Fog rises through a fixed pipe into an outlet that lifts off with its lid. This ring seals the joint between them.

- Pipe end: level, 75 mm outside and 71 inside.
- Outlet: a flat ring face above the pipe, 86 mm outside and 64 inside, 4 mm from the pipe's end when the lid is on. A 1 mm bevel leads from its edge to the outlet's outside of 88.
- The pipe may stand up to 3.5 mm off the outlet's axis.
- Only the weight of lid and outlet, about 7 N, closes the joint. The lid must still come down fully on its own edge.
- The ring stays on the outlet when the lid is lifted, some thousands of times.
- Wet fog of dilute hydrogen peroxide, at hardly any pressure.
- Quantity: 300 a year.

The joint needs a seal that gives way under very little force, so I choose soft closed-cell foam; open cells would soak up the disinfectant. It comes as self-adhesive sheet and is cut with a steel-rule die, which leaves only a flat ring to design.

The ring is 88 mm outside and 64 inside, and so covers the whole face that it sticks to. The pipe's bore of 71 leaves 3.5 mm on the inside, exactly the offset allowed, and the outside has 6.5. It is 6 mm thick and is squeezed to 4 under the pipe's edge.

That edge has an area of 459 mm², so 7 N presses with 15 kPa. But the edge is only 2 mm wide and sinks into a wider ring, where the foam beside it helps to bear. It so meets about twice the pressure that a data sheet gives for a block squeezed all over. By its data sheet, the foam must therefore yield by a third at 7 to 8 kPa, which limits the choice to the very softest grades. Many closed-cell foams that are sold as soft take 14 kPa or more to yield by a quarter, and would hold the lid up. The foam is to be tested with the lid in place.

The model, in CadQuery:

```python
"""Chimney ring. Soft foam under the collar; the lid's weight presses it on the chimney's end, which may stand 3.5 off centre"""

import cadquery as cq

COLLAR_SPIGOT_R = 44
COLLAR_WAY_R = 32
CHIMNEY_RING_T = 6

result = (
    cq.Workplane("XY")
    .circle(COLLAR_SPIGOT_R)
    .circle(COLLAR_WAY_R)
    .extrude(CHIMNEY_RING_T)
)
```
